Two people carry a 52 kg battery module by a round grip on each side, and this bracket holds one grip to the module's wall; in the worst case the whole 510 N hangs on one. From the midpoint between two M6 threads, 72 mm apart on a level line, the wall's seats reach 12 mm up and down, and the grip, a 19 mm steel tube 106 mm long and parallel to that line, has its axis 25 mm higher and 36 mm out. Three cables later pass upright between grip and wall, 21 mm out and up to 36 mm to either side of the middle, and a cover closes the space 48 mm out. Hose water gets in there; 80,000 brackets are needed a year.

The cables need the middle free, so the bracket is a stirrup: a base on the wall and a cheek at each end, with the tube welded between them. It is symmetrical and fits either side. A progressive die stamps and folds it from 3.42 mm strip.

The load twists the base between cheek and screw: 255 N x 34 mm / 85 mm³ is about 100 MPa in shear. S355 yields at about 205 MPa in shear; S235, at 136 MPa, would leave little for a jerk.

The base is 24 mm high, as the seats are. It levers on their upper edge, and each screw pulls 510 x 36 / 12 / 2 = 765 N, or 38 MPa in M6. The cheeks lean up and out to the grip and end 46.5 mm from the wall, inside the cover.

An 8 mm hole in each cheek opens the tube's end. The welded handle is zinc plated, and the bath, like hose water later, must drain out. Both holes therefore lie 4 mm below the tube's axis, 21 mm above the screws' line, so that with the grip level their lower edges meet the bottom of its 16 mm bore. On the axis, they would leave a pool 4 mm deep.

The part in FreeCAD (millimetres):

```python
"""Handle. A stirrup whose cheeks reach up and out to the grip.

The origin is midway between the screws, on the wall's seats; X runs along the grip, Y is up and Z points away from the wall.
"""

import math

import FreeCAD as App
import Part
from FreeCAD import Vector

CLEAR = {3: 3.4, 4: 4.5, 5: 5.5, 6: 6.6}  # clearance holes
HANDLE_PITCH = 72
HANDLE, HANDLE_T, HANDLE_R, HANDLE_DRAIN = (113, 24), 3.42, 6.5, 8
GRIP_AT = (25, 36)
DRAIN_AT = (GRIP_AT[0] - 4, GRIP_AT[1])  # the holes reach down to the bottom of the tube's 16 mm bore, so that no water stays
CHEEK_R = 10.5
HANDLE_CHEEK = [(HANDLE[1] / 2, 14, 5), (GRIP_AT[0] + CHEEK_R, 27, 8), (GRIP_AT[0] + CHEEK_R, GRIP_AT[1] + CHEEK_R, CHEEK_R), (15, GRIP_AT[1] + CHEEK_R, 12), (-HANDLE[1] / 2, 19, 12)]


def profile(corners, across):
    """An outline through corners (u, v) or (u, v, radius), with u along across and v along Z."""
    points = [across * c[0] + Vector(0, 0, c[1]) for c in corners]
    bends = []
    for i, (point, corner) in enumerate(zip(points, corners)):
        if len(corner) == 2:
            bends.append((point,))
            continue
        radius = corner[2]
        before = (point - points[i - 1]).normalize()
        after = (points(i + 1) if callable(points) else points[(i + 1) % len(points)]) - point
        after.normalize()
        half = before.getAngle(after) / 2
        setback = radius * math.tan(half)
        inward = (after - before).normalize()
        bends.append((
            point - before * setback,
            point + inward * (radius / math.cos(half) - radius),
            point + after * setback,
        ))
    edges = []
    for bend, following in zip(bends, bends[1:] + bends[:1]):
        if len(bend) == 3:
            edges.append(Part.Arc(*bend).toShape())
        edges.append(Part.LineSegment(bend[-1], following[0]).toShape())
    return Part.Face(Part.Wire(edges))


end, top = HANDLE[0] / 2, GRIP_AT[1] + CHEEK_R
inner = end - HANDLE_T
strip = profile([
    (-end, top), (-end, 0, HANDLE_R + HANDLE_T), (end, 0, HANDLE_R + HANDLE_T), (end, top),
    (inner, top), (inner, HANDLE_T, HANDLE_R), (-inner, HANDLE_T, HANDLE_R), (-inner, top),
], Vector(1, 0, 0))
strip.translate(Vector(0, -top, 0))
cheek = profile([(-HANDLE[1] / 2, 0), (HANDLE[1] / 2, 0), *HANDLE_CHEEK], Vector(0, 1, 0))
cheek.translate(Vector(-HANDLE[0], 0, 0))
p = strip.extrude(Vector(0, 2 * top, 0)).common(cheek.extrude(Vector(2 * HANDLE[0], 0, 0)))

holes = [Part.makeCylinder(CLEAR[6] / 2, HANDLE_T, Vector(s * HANDLE_PITCH / 2, 0, 0)) for s in (-1, 1)]
drain = Part.makeCylinder(HANDLE_DRAIN / 2, 2 * HANDLE[0], Vector(-HANDLE[0], *DRAIN_AT), Vector(1, 0, 0))

result = p.cut([*holes, drain])
Part.show(result)
```
